- Hides the rear axle's bolt head or nut on a balance bike, so that a child's ankle can't catch on it.
- Datum: where the axle crosses the axis of the 19 mm frame tube that holds it.
- The tube's end is pressed flat on the wheel's side, 3 mm thick and 29 mm wide. It ends 12 mm beyond the datum; the other way the tube is fully round again from 35 mm.
- Nut: 13 mm across flats. The bolt's end stands 10 mm out from the flat, which is 3.5 mm outside the datum.
- The tube has a 2.4 mm pilot hole in its outer side, 37 mm from the datum, for a 2.9 mm tapping screw with a 5.5 mm head.
- Nothing may reach past the flat towards the wheel.
- Kicks, rain; 120,000 a year.

Kicks and rain suit PP, injection moulded in the frame's colour, so it needs no paint. The wall is 2 mm, and the sides have 1° of draft.

It is a long cap that saddles the tube, from 17 mm beyond the axle to 49 mm along the tube. Its inside lies level with the tube's outer side, 6 mm clear of the bolt's end, so the same cover fits over head or nut.

At the axle it is about 36 mm wide and closes round the 29 mm flat; towards the other end it narrows to the round tube. The rim ends level with the flat's wheel side, then slants outward along the tube, which hides the change from flat to round. The body's edges and corners are rounded for the ankle. The end away from the axle stands 2 mm out from the tube. If the rim slanted on to the outside there, it would leave a sharp edge of 60°, which could scrape an ankle that slides along the tube; so the end is square to the tube, and its outer edge has a radius of 1 mm. Only along the sides and across the end beyond the axle does the rim keep a plain edge, at about a right angle and on the wheel's side.

One screw holds it. Its head sits in a recess 0.7 mm deep, on 1.3 mm of plastic that rests against the tube, so tightening doesn't bend the cover.

A rib inside backs it against kicks. It runs from side to side 10 mm beyond the axle and is 16 mm deep, so that it rests on the flat, 2 mm clear of the nut's corners. It is 1.2 mm thick, and 0.9 mm at its tip, so that it leaves the mould.

Without the rib, the inside would touch the tube only from 35 mm on, and the head's far edge is just 5 mm further. A kick of 100 N over the axle would pull on the head with 100 × 35 / 5 = 700 N, but the plastic under it shears at about π × 5.5 × 1.3 mm × 20 N/mm² = 450 N, and the rim would tip past the flat towards the wheel. With the rib, that kick lands between two rests, 45 mm apart: the rib takes 100 × 35 / 45 = 78 N, the tube takes the other 22 N, and nothing pulls on the head.

The part in CadQuery (millimetres):

```python
"""Stay cover."""

from math import pi
import cadquery as cq

STAY_D = 19
LEG_WALL = 1.5
FLAT_L = 24
DRAFT = 1
COVER_FOOT, COVER_TOP, COVER_WALL, COVER_SCREW_Z, COVER_SEAT = -17, 49, 2, 37, 1.3
COVER_RIB_Z, COVER_RIB, COVER_RIB_TIP = -10, 1.2, 0.9  # it rests on the flat, clear of the nut
COVER_ROUND = 1  # on the outer edge of the end away from the axle, for the ankle


def flat_width(d, wall=LEG_WALL):
    return pi * (d - wall) / 2 + wall


def cover_body(d, inset=0):
    """An axle cover for a tube of d as a solid, or with inset the room inside it."""
    foot = (cq.Location((0, 0, COVER_FOOT + inset), (0, -DRAFT, 0)), flat_width(d) / 2 + 5.5, 4.5)
    top = (cq.Location((0, 0, COVER_TOP + inset / 2)), d / 2 + COVER_WALL + 0.4, d / 2 + COVER_WALL - 0.1)  # the room runs out through the end
    sections = []
    for place, half, corner in (foot, top):
        section = (
            cq.Sketch()
            .push([(COVER_WALL - inset - d / 2, 0)])
            .trapezoid(2 * (half - inset) + 0.5, 2 * d, 90 - DRAFT, angle=-90)
            .reset()
            .vertices(">X")
            .fillet(corner - inset)
            .reset()
        )
        sections.append(section.moved(place))
    return (
        cq.Workplane("XY")
        .placeSketch(*sections)
        .loft()
        .faces("<Z")
        .edges("not <X")
        .fillet(4 - inset)
    )


def cover_rim(d):
    """All that lies on the wheel's side of an axle cover's rim."""
    far = 2 * COVER_TOP  # the rim slants in to hide the pressed flat
    outline = (
        cq.Sketch()
        .polygon([(-far, -far), (-d / 2, -far), (-d / 2, 5), (2 * LEG_WALL - d / 2, FLAT_L / 2 - 1),
                  (0, COVER_TOP + 1), (0, far), (-far, far), (-far, -far)])
        .vertices(cq.selectors.BoxSelector((-far, 0, -1), (far, COVER_TOP, 1)))
        .fillet(10)
        .reset()
    )
    return cq.Workplane("XZ").placeSketch(outline).extrude(far, both=True)


def cover_rib(d):
    """What stays of an axle cover's room as its rib, slimmer at the flat so that it leaves the mould."""
    flat, root = 2 * LEG_WALL - d / 2, d / 2 + COVER_WALL
    outline = cq.Sketch().polygon([(flat, COVER_RIB_Z - COVER_RIB_TIP / 2), (root, COVER_RIB_Z - COVER_RIB / 2),
                                   (root, COVER_RIB_Z + COVER_RIB / 2), (flat, COVER_RIB_Z + COVER_RIB_TIP / 2),
                                   (flat, COVER_RIB_Z - COVER_RIB_TIP / 2)])
    return cq.Workplane("XZ").placeSketch(outline).extrude(2 * d, both=True)


d = STAY_D

result = (
    cover_body(d)
    .faces(">Z")
    .edges("not <X")
    .fillet(COVER_ROUND)  # while the body is still whole
    .cut(cover_body(d, COVER_WALL).cut(cover_rib(d)))
    .cut(cover_rim(d))
    .copyWorkplane(cq.Workplane("YZ", origin=(d / 2 + COVER_WALL, 0, 0)))
    .pushPoints([(0, COVER_SCREW_Z)])
    .cboreHole(2 * 1.7, 2 * 3, COVER_WALL - COVER_SEAT)
)
```
